Please design the sheet cover for the left end of a lapping machine. It keeps splashes and hands away from the drive, and comes off when a motor there is serviced.

Heights count from the floor, y from the plate axis. Corner covers on either side end at y = ±403 and run from z = 100 to 768; this one should line up with them. Above it a deck with its underside at z = 772 juts out past the covers. The frame's face lies 17 mm behind the covers' outer face.

Four threaded bosses, 16 mm across, stand 15.5 mm out from the frame at y = ±300, z = 120 and 747. They take M6 screws, and their places vary a little with the welded frame.

It carries only its own weight and the push of someone leaning on it. Wet shop, two shifts, 60 machines a year.

A light panel that one person can take off suits this end. It is 1.5 mm DC01 sheet, laser-cut and folded to a shallow tray 800 x 668 mm, then painted. It weighs about 7 kg.

The width leaves 3 mm to each corner cover, and the top edge ends 4 mm under the deck, which sheds water past it.

All four edges are folded back 13 mm. The folds stiffen the panel between and beyond its screws, and leave no raw edge toward the operator. They end 4 mm short of the frame, so the cover seats on its four bosses alone.

The flanges stop short of the corners. Each can be bent without meeting its neighbour, and the corners need no weld.

Bosses welded 600 mm apart can stray by 1 to 2 mm. Plain 6.6 mm holes would leave the M6 screws only 0.3 mm each way, and the cover might not go on. The four holes are therefore 10 mm, which gives 2 mm each way. Washers of 18 mm under the screw heads cover them, and even at 2 mm off the 16 mm bosses still back the sheet all round the hole. The part needs no tool of its own, which fits 60 a year.

The model, in CadQuery:

```python
"""Left cover, seen from outside: x to the right, y up, from the middle of its outer face, 434 mm above the floor."""

import cadquery as cq

THIN = 1.52
RETURN = 13
BEND_R = 2
SKIN_Z = 100
LOW_SKIN_H = 668
SIDE_W = 800
SIDE_SCREW_Z = (120, 747)
SIDE_SCREW_Y = 300
M6_CLEAR = 10  # wide, as the welded bosses stray by up to 2 mm; 18 mm washers go under the heads


def block(w, length, z0, z1, r):
    """A block with its two top edges along y rounded."""
    return (
        cq.Workplane("XY", origin=(0, 0, z0))
        .box(w, length, z1 - z0, centered=(True, True, False))
        .edges("|Y and >Z")
        .fillet(r)
    )


def folded(w, length, depth, t, r=BEND_R):
    """Sheet bent at right angles into a channel along y, with inside radius r."""
    return block(w, length, -depth, 0, r + t).cut(block(w - 2 * t, length, -depth, -t, r))


def tray(w, h, depth, t=THIN):
    """A panel with its face at z = 0 and four flanges toward -z; the corners are open."""
    relief = BEND_R + t + 1
    sides = folded(w, h - 2 * relief, depth, t)
    ends = folded(h, w - 2 * relief, depth, t).rotate((0, 0, 0), (0, 0, 1), 90)
    return sides.union(ends)


result = (
    tray(SIDE_W, LOW_SKIN_H, RETURN)
    .faces(">Z")
    .workplane(origin=(0, 0, 0))
    .pushPoints([(y, z - SKIN_Z - LOW_SKIN_H / 2) for y in (-SIDE_SCREW_Y, SIDE_SCREW_Y) for z in SIDE_SCREW_Z])
    .hole(M6_CLEAR)
)
```
